This part closes the front of a framing table and carries one clamp drive and two lifting cylinders. Heights are from the floor, x from the table's middle.
1. It is fixed to a sill (62 to 182 high), a top beam (412 to 572) and two legs, 120 wide at x ±305.
2. A 30 mm screw passes at x 0, height 497; a drive pad, 130 wide and 136 high, sits on the part round it.
3. Cylinder shelves, 70 wide, 15 thick, tops at 196, are fixed to it at x ±170. Each carries 400 N in service and 1,175 N in a jam, 89 mm out.
4. Above each shelf an arm, 20 wide, moves between heights 255 and 405. Two 6 mm hoses pass below it, at 213 and 221, 18 mm either side of its middle.
5. Two motor cables pass at x -75, height 272, through a grommet for a 50 mm hole.
6. 30 a year, indoors.

A flat plate with four openings is a laser job: 8 mm S235, 700 x 475. Its edges stop 15 to 20 mm inside the outer edges of sill, beam and legs, which leaves a ledge for fillet welds all round. The drive pad reaches up to 565, 8 mm past the plate's top edge. So that edge must be welded first, with a 4 mm fillet that stays clear under the pad; the pad is then welded along its sides and its lower edge only.

The screw gets a 38 mm hole, 4 mm clear. Each arm gets a slot 52 wide from 202 to 411. That clears the arm's top by 6 mm, leaves 16 mm beside it and lets the hoses through underneath. The slot stays between sill and beam, so it cuts no weld.

The shelves decide the thickness. In service, 400 N x 89 mm on a strip 70 wide and 6 thick would be 35,600 / 420 = 85 MPa. A jam at 6 bar would give about 250 MPa, just past the yield of 235, and could bend the plate for good. So the plate is 8 mm thick. Its face lies 2 mm further out, and a jam at 6 bar is 1,175 N x 87 mm / 747 = 137 MPa; service is 47 MPa.

The designers of the shelves and the drive pad are asked to take 2 mm off the backs, so that cylinders and drive keep their places. These two shelves become 125 mm deep instead of 127, and this pad 13 mm thick instead of 15. The gearbox's screws go 10 mm into it, so 13 is enough. Pads that carry a bearing stay at 15, as their screws go 14 mm deep. The grommet must be one for an 8 mm wall. Outside the plate, the arms' uprights pass its face at 4 mm, where a 6 mm plate would leave 6.

The part in build123d (millimetres):

```python
"""Front panel. The origin lies at x 0, height 272, on the face that meets the frame; y points up and z out to the front."""

from build123d import *

SIDES = (-1, 1)
SMALL_PORT_D = 50
TABLE_TOP = 572
SILL_Z = 122
MIDDLE_X = 305
PANEL_T = 8  # at 6, a jammed cylinder's shelf would bend it for good
PANEL_PORT_Z = 272
SIDE_SCREW_Z = 497
LEAD_HOLE = 38
WORM_OFFSET = 75
HOIST_X = 170
HOIST_Z = 196
CRADLE_Z = 335
CRADLE_H = 70
port_x = -WORM_OFFSET
port_d = SMALL_PORT_D

low, high = SILL_Z - 40 - PANEL_PORT_Z, TABLE_TOP - 15 - PANEL_PORT_Z
with BuildPart() as panel:
    with BuildSketch():
        with Locations((0, (low + high) / 2)):
            RectangleRounded(2 * MIDDLE_X + 90, high - low, 6)
        with Locations((port_x, 0)):
            Circle(port_d / 2, mode=Mode.SUBTRACT)
        with Locations((0, SIDE_SCREW_Z - PANEL_PORT_Z)):
            Circle(LEAD_HOLE / 2, mode=Mode.SUBTRACT)
        with Locations(*[(s * HOIST_X, HOIST_Z + 6 - PANEL_PORT_Z) for s in SIDES]):  # for a cradle arm and two hoses
            RectangleRounded(52, CRADLE_Z + CRADLE_H - HOIST_Z, 6, align=(Align.CENTER, Align.MIN), mode=Mode.SUBTRACT)
    extrude(amount=PANEL_T)

result = panel.part
```
